Each motor has two of these, so a million are needed a year. They bring current from a push-on receptacle to a brush spring. Zero is the inner face of the plastic brush carrier; plus is out of the motor.
- Receptacle: for a 4.8 x 0.5 mm tab to IEC 61210, pushed on with up to 67 N. It can reach down to 4.5, where the plastic ends.
- Carrier: a slot 4.92 x 0.6 through its 1.5 floor, then a pocket of the same width up to 4.5. The terminal enters from inside, must stop at zero, and must hold by itself until the plastic is formed over its inner end.
- Brush spring: a strip 8 wide that runs off sideways, held by two 1.2 rivets at -3.1 and -6.5.
- Room inside: 8.4 wide at the terminal's outer face, where the carrier's round wall comes closest; down to -10.
- Current: 4.1 A steady, 29 A at stall.

The tab's section is given by the receptacle, so the whole piece is one flat blank of 0.5 mm brass C260, with no bend to hold to size. Brass conducts well and is springy enough for repeated plugging. At 4.1 A, the 2.4 mm² tab carries 1.7 A/mm².

Inside, the foot is 8 wide and 9 long. Its length backs the spring's full width and leaves metal round two 1.3 holes for the rivets. Its shoulders are wider than the slot, so they stop on the floor when the terminal is pushed through or a receptacle is pulled off.

Above the shoulders, three barbs a side make it 5.0 wide in the 4.92 slot. They slope towards the tip and are square behind, so the terminal goes in easily and resists coming back. The foot's straight end gives the formed plastic a ledge against the 67 N.

The tab runs to 14.5, with bevelled corners and a 1.6 hole for the receptacle's catch.

The part in OpenSCAD (millimetres):

```openscad
// Terminal.

$fn = 96;

PLAY = 0.1;
RIM_Z = 63.3;
TRAY_FLOOR = 1.5;
TERMINAL_T = 0.5;
TERMINAL_W = 4.8;
TERMINAL_END = 76.3;
TERMINAL_TIP = 0.9;
TERMINAL_HOLE = 1.6;
TERMINAL_HOLE_IN = 3.2;
FOOT_W = 8;
FOOT_L = 9;
FOOT_CORNER = 0.5;
BARB_W = 5;
BARB_H = 0.25;
BARB_L = 1.4;
BARBS = 3;
RIVET_D = 1.2;
RIVET_PITCH = 3.4;
FLOOR_Z = RIM_Z - TRAY_FLOOR;
BRUSH_Z = 57;

length = TERMINAL_END - FLOOR_Z;
eps = 0.01;

module rounded(r) {
    offset(r = r) offset(delta = -r) children();
}

module foot() {
    rounded(FOOT_CORNER)
        translate([-FOOT_W / 2, -FOOT_L]) square([FOOT_W, FOOT_L]);
}

// The blade starts inside the foot and ends in a chamfered tip.
module blade() {
    blade = TERMINAL_W / 2;
    rounded(FOOT_CORNER)
        polygon([
            [-blade, -FOOT_L / 2],
            [blade, -FOOT_L / 2],
            [blade, length - TERMINAL_TIP],
            [blade - TERMINAL_TIP, length],
            [TERMINAL_TIP - blade, length],
            [-blade, length - TERMINAL_TIP]
        ]);
}

// The relief behind each barb, on both edges.
module barb_notches() {
    for (side = [0, 1], k = [0 : BARBS - 1])
        mirror([side, 0])
            polygon([
                [BARB_W / 2, (k + 0.5) * BARB_L],
                [BARB_W / 2 + eps, (k + 0.5) * BARB_L],
                [BARB_W / 2 + eps, (k + 1) * BARB_L],
                [BARB_W / 2 - BARB_H, (k + 1) * BARB_L]
            ]);
}

module terminal_holes() {
    translate([0, length - TERMINAL_HOLE_IN]) circle(d = TERMINAL_HOLE);
    for (side = [-1, 1])
        translate([0, BRUSH_Z - FLOOR_Z + side * RIVET_PITCH / 2])
            circle(d = RIVET_D + PLAY);
}

// The flat terminal; its origin is between the shoulders, which stop on the carrier's floor.
module terminal() {
    linear_extrude(TERMINAL_T)
        difference() {
            union() {
                foot();
                blade();
                polygon([
                    [-BARB_W / 2, -1],
                    [BARB_W / 2, -1],
                    [BARB_W / 2, BARBS * BARB_L],
                    [-BARB_W / 2, BARBS * BARB_L]
                ]);
            }
            barb_notches();
            terminal_holes();
        }
}

terminal();
```
